The robot speaks through a white tongue at the front of its waist, which should look laid over the blue dress. Please design it; we need 200 a year.

Heights are from the floor. It fills an opening in the dress panel, which is 2.7 mm thick and curved. The opening's sides run from 44 mm off centre at 945 mm to 80 mm off centre at 1,052 mm, with lower corners of 56 mm radius, and the panel ends at 1,030 mm. Inside, the torso's spigot comes down to 1,009 mm.

Behind the tongue sits a loudspeaker, tilted with the dress: its axis meets the outside of the dress at 978 mm, and the back of its 0.8 mm flange lies 13 mm in from there. It has a 52 mm square flange, a cone about 45 mm across, and four holes on a 42 mm square for 2.9 mm self-tapping screws. It weighs about 0.1 kg. The front is wiped every night.

A curved plug with a flange, screw bosses and many small holes would need a complicated mould, and 200 a year do not justify one. It is printed in PA12 powder, which is tough enough for self-tapping screws.

The plug is drawn with 0.1 mm all round for glue. A powder print 145 mm wide can come out about 0.4 mm over, so its edges are sanded until it enters the opening. Behind the panel a 3 mm flange reaches 9 mm past the edge and carries the bond. It stops at 1,005 mm, 4 mm below the torso's spigot.

The face stands 0.6 mm or more proud of the dress, and about 2.3 mm at its lower edge, so it looks like a separate layer.

Sound leaves through 31 holes of 3 mm, one in the middle and three rings round it, 51 mm across in all. That covers the cone. Four 7 mm bosses with 2.3 mm pilot holes take the speaker's screws from behind, so no screw shows.

On bosses alone, the speaker would sound weak. The open gap round its rim would be about 830 mm², nearly four times the holes' 219 mm², so most of the sound would escape into the dress. A wall round the holes therefore closes on the speaker's rim. It is 51.5 mm inside, which just clears the holes, 2 mm thick and as long as the bosses. Even a 0.2 mm crack all round it would leave only 32 mm², a seventh of the holes' area.

The nightly wipe asks for more: the holes slope down by 23° toward a paper cone, and the bare print is porous. The face is sealed and painted white, with the glue faces left bare. Then a 55 mm disc of water-repellent acoustic cloth is glued in behind the holes, its edge turned up against that wall. Put in earlier, it would be clogged by the paint.

The part in build123d (millimetres):

```python
"""Grille. The tongue in the skirt's neckline: a plug on a bonding flange, with the speaker behind its holes."""

import functools
import math
from build123d import *

WAIST = 1030
SKIRT_PARTING = 45
SKIRT = tuple((z, half, front, SKIRT_PARTING, back, 2.6, 0) for z, half, front, back in (
    (-10, 244, -297, 224), (140, 244, -296, 223), (300, 241, -284, 220), (455, 228, -249, 210), (600, 204, -199, 198),
    (730, 172, -147, 184), (835, 138, -98, 166), (915, 111, -67, 146), (975, 95, -39, 124), (1020, 89, -24, 111), (1055, 94, -20, 128)))
PANEL_WALL = 2.7
BOND = 0.1
NECKLINE = ((-80, WAIST + 22, 0), (-44, 945, 56), (44, 945, 56), (80, WAIST + 22, 0))  # x, z, radius
GRILLE_Z, GRILLE_HOLE, GRILLE_RINGS = 978, 3, ((0, 1), (8, 6), (16, 12), (24, 12))  # radius and count of each ring
TONGUE_PROUD, TONGUE_RISE = 0.6, 4  # the tongue stands proud of the skirt, most at its lower edge
TORSO = (  # z above the waist
    (-22, 85.5, -17, 45, 107, 2.6, 0), (4, 86, -18, 46, 108, 2.6, 0), (30, 95, -18, 50, 113, 3.2, 0.08), (65, 112, -18, 60, 121, 4.6, 0.18),
    (110, 123, -19, 72, 140, 6.5, 0.27), (158, 130, -22, 82, 159, 7, 0.29), (198, 134, -21, 86, 169, 7, 0.3), (228, 137, -5, 88, 173, 5, 0.26),
    (253, 133, 19, 92, 172, 3.2, 0.15), (273, 109, 38, 102, 169, 2.3, 0), (292, 75, 58, 114, 166, 2.1, 0), (309, 46, 78, 122, 166, 2, 0))
SPEAKER_PITCH = 42  # between the screw holes, both ways
SPEAKER_WALL = (51.5, 2)  # bore and thickness of the wall round the holes


@functools.cache
def curvatures(rows):
    bend = [[0.0] * len(rows[0]) for _ in rows]
    for _ in range(30):
        for k in range(1, len(rows) - 1):
            bend[k] = [(6 * (a - 2 * b + c) - p - q) / 4 for a, b, c, p, q in zip(*rows[k - 1:k + 2], bend[k - 1], bend[k + 1])]
    return bend


def between(rows, t):
    """The row at t (0 is the first, 1 the second), on a fair curve through all rows."""
    k = min(max(int(t), 0), len(rows) - 2)
    u, bend = t - k, curvatures(rows)
    return [(1 - u) * a + u * b - u * (1 - u) * ((2 - u) * p + (1 + u) * q) / 6 for a, b, p, q in zip(rows[k], rows[k + 1], bend[k], bend[k + 1])]


def oval(turn, full):
    """A point of the unit section, turn degrees from its front: (across, ahead)."""
    s, c = math.sin(math.radians(turn)), math.cos(math.radians(turn))
    r = (abs(s) ** full + abs(c) ** full) ** (-1 / full)
    return r * s, r * c


def on_skin(rows, t, turn):
    z, half, front, wide, back, full, narrow = between(rows, t)
    across, ahead = oval(turn, min(full, 2.2) + max(full - 2.2, 0) * (0.65 + 0.35 * math.cos(math.radians(turn))))
    return Vector(half * across * (1 - narrow * max(ahead, 0) ** 2), wide - ahead * ((back - front) / 2 + (wide - (front + back) / 2) * ahead), z)


def under_skin(rows, t, turn, depth):
    """The point that lies depth under the skin, and the skin's outward normal."""
    p = on_skin(rows, t, turn)
    normal = ((on_skin(rows, t, turn + 0.01) - p) * 1000).cross((on_skin(rows, t + 0.0001, turn) - p) * 1000).normalized()
    return p - normal * depth, normal


def level(rows, z, turn, depth, t):
    """The t near the one given at which the layer depth under the skin reaches z."""
    for _ in range(5):
        t += (z - under_skin(rows, t, turn, depth)[0].Z) * 0.01 / (between(rows, t + 0.01)[0] - between(rows, t)[0])
    return t


def seat(rows, z, turn, depth=0):
    """A place on the skin for a fitting: its z points out of the shell, its y up."""
    p, normal = under_skin(rows, level(rows, z, turn, 0, sum(r[0] < z for r in rows) - 0.5), turn, depth)
    return Plane(p, x_dir=Vector(0, 0, 1).cross(normal), z_dir=normal).location


def loop(points):
    return Edge.make_spline(points, periodic=True, parameters=list(range(len(points) + 1)))


def ring(points):
    return Face(Wire([loop(points)]))


@functools.cache
def skin(rows, depth=0, around=32):
    """The solid inside a skin, or inside the layer that lies depth under it."""
    turns, sections = [180 + 360 * k / around for k in range(around)], []
    for t in (k / 2 for k in range(2 * len(rows) - 1)):
        z = sum(under_skin(rows, t, a, depth)[0].Z for a in turns) / around
        points = [under_skin(rows, level(rows, z, a, depth, t) if depth else t, a, depth)[0] for a in turns]
        sections.append(ring([(p.X, p.Y, z) for p in points]))
    with BuildPart() as body:
        loft(sections)
    return body.part


def outline(corners):
    """A flat face through corners (u, v, radius)."""
    with BuildSketch() as sketch:
        Polygon(*[c[:2] for c in corners], align=None)
        for u, v, radius in corners:
            if radius:
                fillet(sketch.vertices().sort_by_distance((u, v, 0))[0], radius)
    face = sketch.face()
    return face if face.normal_at().Z > 0 else -face


def prism(face, plane, start, end, grow=0):
    """A flat face, grown all round, swept along the plane's normal from start to end."""
    with BuildPart() as body:
        with BuildSketch(plane.offset(start)):
            add(face)
            if grow:
                offset(amount=grow)
        extrude(amount=end - start, dir=plane.z_dir)
    return body.part


def slab(x=(-600, 600), y=(-600, 600), z=(-200, 1700)):
    return Solid.make_box(x[1] - x[0], y[1] - y[0], z[1] - z[0], Plane((x[0], y[0], z[0])))


def polar(radius, count, start=0):
    return [(radius * math.cos(math.radians(start + 360 * k / count)), radius * math.sin(math.radians(start + 360 * k / count))) for k in range(count)]


def skirt_layer(outside, inside, within):
    return (skin(SKIRT, outside) & within) - skin(SKIRT, inside)


def drilled(holes, reach=16):
    return [place * Solid.make_cylinder(d / 2, reach, Plane.XY.offset(-reach / 2)) for place, d in holes]


def speaker_seat():
    return seat(SKIRT, GRILLE_Z, 0, 13)


face, neckline, under = seat(SKIRT, GRILLE_Z, 0), outline(NECKLINE), WAIST + TORSO[0][0] - 3
corners = polar(SPEAKER_PITCH / math.sqrt(2), 4, 45)
with BuildPart() as grille:
    add(Pos(0, 0, TONGUE_RISE) * skin(SKIRT, -TONGUE_PROUD) & (prism(neckline, Plane.XZ, -40, 120, -BOND) & slab(z=(900, WAIST))))
    add(skin(SKIRT, PANEL_WALL), mode=Mode.SUBTRACT)
    add(skirt_layer(1, PANEL_WALL + BOND + 1, prism(neckline, Plane.XZ, -40, 120, -1) & slab(z=(900, under - 1))))
    add(skirt_layer(PANEL_WALL + BOND, PANEL_WALL + BOND + 3, prism(neckline, Plane.XZ, -40, 120, 9) & slab(z=(900, under))))
    with BuildSketch(Plane(speaker_seat()).offset(0.8)):  # bosses for the speaker, and the wall that its rim closes on
        Circle(SPEAKER_WALL[0] / 2 + SPEAKER_WALL[1])
        Circle(SPEAKER_WALL[0] / 2, mode=Mode.SUBTRACT)
        with Locations(*corners):
            Circle(3.5)
    extrude(amount=8.4)
    add(drilled([(speaker_seat() * Pos(x, y, 1), 2.3) for x, y in corners], 13), mode=Mode.SUBTRACT)
    add(drilled([(face * Pos(x, y), GRILLE_HOLE) for r, n in GRILLE_RINGS for x, y in polar(r, n, r * 15 / 8)], 24), mode=Mode.SUBTRACT)  # acoustic cloth is glued in behind them, after painting

result = grille.part
```
